A pair of these stands on a robot's turntable and carries the arm. Zero is the turret's axis at the turntable's top; x points the way the arm reaches, y up.

The pair stands against the sides of a block 30 mm wide and 14 high, from x −40 to 38. The arm pivots on a 12 mm pin at (−22, 69). The actuator that lifts it has its foot on an 8 mm pin at (25, 32) and pushes with 1,800 N, or about 2,160 at its current limit, in directions from 7° below level to 14° past upright. The two plates share that. A cable bundle 12 mm thick rises on the turret's axis and must turn out sideways at about y = 36.

No play is allowed at the block, or the hand wanders. Outdoor use. 60 a year.

The forces lie in the plate's own plane, so a flat plate suits: 4 mm 6061-T6, laser cut.

A column with an 18 mm radius round the pivot leaves 12 mm of metal about the 12 mm hole. The actuator's pin sits in a lug of 10 mm radius. Between the two, a hollow of 9 mm radius opens an 18 mm passage for the cable bundle.

That hollow sets the strength, as the whole couple between pivot and actuator passes under it. I leave 25 mm of height there. My estimate at its root is 139 MPa at 1,800 N and 167 at the current limit, against a yield of 240; a load test should confirm it.

Two 6 mm holes at x −30 and 29, at half the block's height, take shoulder screws. They're reamed to H7 with the pair clamped on the block, so they line up and the screws carry the load in shear. The screws' shoulders are ground to f9, though, which leaves 0.01 to 0.05 mm of play in each hole, where none is allowed. So the shoulders must be set in retaining compound, which fills that gap.

The part in FreeCAD (millimetres):

```python
"""Shoulder fork."""

import FreeCAD as App
import Part
from FreeCAD import Vector
from math import acos, atan2, cos, degrees, dist, radians, sin

lead_in = 0.4
fitted_d = 6
block_x, block_h, block_bolts = (-40, 38), 14, (-30, 29)
cheek_t = 4
pivot_d = 12
eye_d = 8
lug_r = 10
shoulder_at, shoulder_foot = (-22, 69), (25, 32)
fork_web, hollow_x, hollow_r = 25, 5, 9  # the fork's web, under the hollow that lets the harness out


def polar(radius, angle, centre=(0, 0)):
    return Vector(centre[0] + radius * cos(radians(angle)), centre[1] + radius * sin(radians(angle)), 0)


def tangents(rounds):
    """The outward direction, in degrees, of the straight from each round (x, y, r) to the next."""
    return [degrees(atan2(b[1] - a[1], b[0] - a[0]) - acos((a[2] - b[2]) / dist(a[:2], b[:2]))) for a, b in zip(rounds, rounds[1:] + rounds[:1])]


def wrap(*rounds):
    """An outline drawn anticlockwise round circles (x, y, r); a negative r is a hollow."""
    ways, edges = tangents(rounds), []
    for k, (x, y, r) in enumerate(rounds):
        sweep = (ways[k] - ways[k - 1]) % 360 - 360 * (r < 0)
        edges.append(Part.Arc(*(polar(r, ways[k - 1] + sweep * part, (x, y)) for part in (0, 0.5, 1))).toShape())
        ahead = rounds[(k + 1) % len(rounds)]
        edges.append(Part.LineSegment(polar(r, ways[k], (x, y)), polar(ahead[2], ways[k], ahead)).toShape())
    return Part.Face(Part.Wire(edges))


def cheek(outline, pins):
    """A link plate with its reamed holes as (point, diameter), chamfered where the pin enters."""
    plate = outline.extrude(Vector(0, 0, cheek_t))
    for (x, y), d in pins:
        plate = plate.cut(Part.makeCylinder(d / 2, cheek_t, Vector(x, y, 0)))
        plate = plate.cut(Part.makeCone(d / 2 + lead_in, d / 2, lead_in, Vector(x, y, 0)))
    return plate


def fitted(points):
    return [(point, fitted_d) for point in points]


fork_bolts = [(x, block_h / 2) for x in block_bolts]
fork_pins = [(shoulder_at, pivot_d), (shoulder_foot, eye_d), *fitted(fork_bolts)]

column = shoulder_at[0] - block_x[0]
hollow = (hollow_x, fork_web + hollow_r, -hollow_r)
outline = wrap((block_x[0] + 2, 2, 2), (block_x[1] - 2, 2, 2), (*shoulder_foot, lug_r), hollow, (*shoulder_at, column))

result = cheek(outline, fork_pins)
Part.show(result)
```
